The camera of a drone sits in a 76 mm ball made of a middle part and two side covers. Design the middle. Datum: the ball's centre; x toward the tail, y up, z left along the tilt axis.

- The covers meet it at z = ±18.5. Each has a locating lip 61.6 mm across and 1.4 mm deep, and four 2.2 mm tapping screws at x, y = ±17.5.
- The camera block spans x = -19 to 24, y = ±14, z = ±13.5 and weighs 105 g. It has M2 threads in its left face at x = ±16. Its lens barrel, 23 mm across, ends at x = -28.5.
- A 24 mm metal boss on the left cover must reach the camera's left face.
- A glass window, 28 x 1 mm, is bonded in front of the lens and should not be the first thing to touch the ground.
- Low mass; drizzle; 200 a year.

The camera's mounting face, screw posts and window seat all lie inside a curved skin. Printed in PA12 powder, they come as one piece without draft or cores, and the material is light.

The skin is 1.8 mm thick. At the front it ends in a flat at x = -36.5, with a seat 28.4 mm across and 1.3 mm deep. The 1 mm glass thus lies 0.3 mm below the rim. The opening behind it is 24 mm.

A 3 mm bulkhead at z = 13.5 carries the camera by two M2 screws from the left. Its 25.2 mm hole passes the metal boss with 0.6 mm to spare all round.

Four posts, 5.6 mm across, run the full width and take the screws of both covers in 1.7 mm pilot holes. They clear the camera by 0.7 mm, and 1.6 mm webs tie them to the skin. Shallow grooves, 0.5 mm deep, cross the outside.

CAD program (CadQuery, mm):

```python
"""Ball shell. The ball's middle; z runs along the pitch axis toward the left, and y is up."""

import math
import cadquery as cq

M2_CLEAR = 2.4
BALL_R = 38
BALL_WALL = 1.8
BALL_SEAM = 18.5
CROSS_SEAM, CROSS_SEAM_W, CROSS_SEAM_DEPTH = 39, 0.9, 0.5
BALL_SCREW = 17.5
BEZEL_D, BEZEL_X, GLASS_D, GLASS_T = 35, -36.5, 28, 1
CAMERA_HALF = 13.5
CAMERA_SCREW = 16
BULKHEAD_T = 3
HEAT_D = 24


def ball_slice(start, end, radius):
    """The part of a ball between two heights."""
    edge = [(math.sqrt(radius ** 2 - z ** 2), z) for z in (start, (start + end) / 2, end)]
    return (
        cq.Workplane("XZ")
        .moveTo(*edge[0])
        .threePointArc(edge[1], edge[2])
        .lineTo(0, end)
        .lineTo(0, start)
        .close()
        .revolve(360, (0, 0, 0), (0, 1, 0))
    )


inner = BALL_R - BALL_WALL
front = cq.Workplane("YZ", origin=(BEZEL_X, 0, 0))

shell = (
    ball_slice(-BALL_SEAM, BALL_SEAM, BALL_R)
    .faces("|Z")
    .edges()
    .chamfer(1)
    .cut(front.rect(3 * BALL_R, 3 * BALL_R).extrude(-BALL_R))
    .union(cq.Workplane("YZ").circle(BEZEL_D / 2).extrude(BEZEL_X))
)

seam = cq.Workplane().box(3 * BALL_R, CROSS_SEAM_W, 2 * BALL_SEAM)
seams = (
    seam.rotate((0, 0, 0), (0, 0, 1), -CROSS_SEAM)
    .union(seam.rotate((0, 0, 0), (0, 0, 1), CROSS_SEAM))
    .cut(ball_slice(-BALL_SEAM, BALL_SEAM, BALL_R - CROSS_SEAM_DEPTH))
)
shell = shell.cut(seams)

# less the screw posts and the bulkhead that carries the camera
ribs = (
    cq.Workplane()
    .polarArray(BALL_SCREW * math.sqrt(2) + 8, 45, 360, 4)
    .rect(14, 1.6)
    .extrude(BALL_SEAM - 1.7, both=True)
)
posts = (
    cq.Workplane()
    .rarray(2 * BALL_SCREW, 2 * BALL_SCREW, 2, 2)
    .circle(2.8)
    .extrude(BALL_SEAM, both=True)
)
bulkhead = (
    cq.Workplane(origin=(0, 0, CAMERA_HALF))
    .rect(2 * BALL_SCREW + 3, 2 * BALL_SCREW + 2)
    .circle(HEAT_D / 2 + 0.6)
    .pushPoints([(-CAMERA_SCREW, 0), (CAMERA_SCREW, 0)])
    .circle(M2_CLEAR / 2)
    .extrude(BULKHEAD_T)
)
room = ball_slice(-BALL_SEAM, BALL_SEAM, inner).cut(ribs).cut(posts).cut(bulkhead)
shell = shell.cut(room)

shell = shell.cut(front.circle(GLASS_D / 2 + 0.2).extrude(GLASS_T + 0.3))
shell = shell.cut(front.circle(GLASS_D / 2 - 2).extrude(6))

for z, depth in ((BALL_SEAM, -6), (-BALL_SEAM, 6)):
    shell = shell.cut(
        cq.Workplane(origin=(0, 0, z))
        .rarray(2 * BALL_SCREW, 2 * BALL_SCREW, 2, 2)
        .circle(0.85)
        .extrude(depth)
    )

result = shell
```
